A toy yelps only in reverse, so its sound cam must be carried round one way and left behind the other. This piece sits fast on the axle and does that, inside a ratchet cup on the cam.

Positions are along the axle from the cup's floor:
- Cup: rim at 2.7 mm. Inside are six ramps, whose radius grows clockwise from 7.2 to 7.7 mm, looking into its mouth; each ends in a radial step.
- Axle: knurled seat 2.5 mm across, with a shoulder at 0.2 mm.
- Gearbox wall at 6.5 mm. The piece must not rub on it, though the axle can shift 0.19 mm that way before a wheel stops it.

Seen the same way, it must drive the cup clockwise with up to 7 N mm, and slip anticlockwise for hours at 155 rpm. That is about 15 clicks a second, so fatigue matters. Some grease will reach it. We need 50,000 a year, and no separate spring.

With no separate spring allowed, the arm itself must flex. I mould hub and arm in one piece of acetal, which slides well and stands repeated bending.

The arm leaves a short spoke and runs round inside the cup for about 115°, or 13 mm. It is 0.8 mm thick and 2.5 mm wide. Its tip is moulded at a radius of 7.85, so it still presses by 0.15 mm at the deepest point of a ramp.

Slipping, the tip is pushed in by 0.65 mm. The arm curls round the axle, so the push on its tip has a lever of 5.9 mm at most. That lever squared, summed along the arm, comes to 278 mm³. With E at 2,700 MPa, that gives 2,700 x 0.4 x 0.65 x 5.9/278 = 15 MPa on every click. Acetal bears about 27 MPa for ten million.

Driving, 7 N mm is 0.94 N at the tip. Alone, the arm would see about 35 MPa at its root, 10 mm off the line of force. But the cup's wall backs the tip. With EI at 288 N mm², and the product of both forces' levers summed along the arm at 295 mm³, it pushes back with (0.94 x 295 + 288 x 0.15)/278 = 1.15 N, at a lever of 5.3 mm. That leaves (0.94 x 10.1 - 1.15 x 5.3)/0.267 = 13 MPa at the root.

The bore is 2.42 mm, a press fit on the knurl. The hub ends at 6.1 mm, 0.4 short of the wall. The axle's shift of 0.19 mm leaves 0.21 of that. A hub that ended at 6.3 mm would keep only 0.01, far less than moulding and pressing vary, and many would rub.

The model, in build123d:

```python
"""Pawl. A hub with a springy arm, whose tip lies behind a ratchet tooth and presses on the ramp. Driving the cam, the arm sees 13 MPa, under half of what acetal bears in fatigue.
The cup's floor lies at z = -4.5, and the brief's positions run from there toward -z."""

import math
from build123d import *

SHAFT_GRIP = 0.08
JOURNAL = 2.5
JOURNAL_SEAT = JOURNAL - SHAFT_GRIP
SLEEVE, AXLE_SLEEVE = 3.8, 4.6
PLATE_GAP = 11
END_FLOAT = 0.2
HUB_END = PLATE_GAP - 2 * END_FLOAT  # the axle's shift takes up nearly half of this gap
RATCHET_R = 7.7
PAWL_ARM, PAWL_PRESS = 0.8, 0.15


def outline(*corners):
    """A sketch through corners (x, y) or (x, y, radius)."""
    with BuildSketch() as sketch:
        turn = sum(a[0] * b[1] - a[1] * b[0] for a, b in zip(corners, corners[1:] + corners[:1]))
        Polygon(*[c[:2] for c in corners[::1 if turn > 0 else -1]], align=None)
        for x, y, radius in (c for c in corners if len(c) == 3):
            fillet(sketch.vertices().sort_by_distance((x, y, 0))[0], radius)
    return sketch.sketch


def turned(*corners):
    """A round solid from the corners (r, z) or (r, z, radius) of its half section."""
    with BuildPart() as piece:
        with BuildSketch(Plane.XZ):
            add(outline(*corners))
        revolve(axis=Axis.Z)
    return piece.part


def polar(r, degrees):
    return Vector(r * math.cos(math.radians(degrees)), r * math.sin(math.radians(degrees)))


DRAFT = 0.6


def sleeve(start, end, d=SLEEVE):
    """A drafted hub, d across at its free end."""
    return turned((0, start), (d / 2 + abs(end - start) * math.tan(math.radians(DRAFT)), start), (d / 2, end), (0, end))


CUP_FLOOR = -4.5
CUP_RIM = -7.2
PAWL_FACE = CUP_FLOOR - END_FLOAT

outer, spoke = [(6.4, -116), (6.7, -56), (RATCHET_R + PAWL_PRESS, -0.5)], 1.8
with BuildSketch() as arm:
    with BuildLine():
        out = ThreePointArc(*(polar(*p) for p in outer))
        inner = ThreePointArc(*(polar(r - PAWL_ARM, a) for r, a in outer))
        Line(out @ 0, inner @ 0)
        Line(out @ 1, inner @ 1)
    make_face()
    with Locations(Location((0, 0), outer[0][1])):
        add(outline((0, 0), (0, -spoke), (outer[0][0], -spoke, 1.2), (outer[0][0], 0)))
    fillet(arm.vertices().sort_by_distance(inner @ 0)[0], 1.5)
with BuildPart() as pawl:
    with BuildSketch(Plane.XY.offset(CUP_RIM)):
        Circle(AXLE_SLEEVE / 2 + 0.2)
        add(arm.sketch)
    extrude(amount=PAWL_FACE - CUP_RIM)
    add(sleeve(CUP_RIM, -HUB_END, AXLE_SLEEVE))
    Hole(JOURNAL_SEAT / 2)

result = pawl.part
```
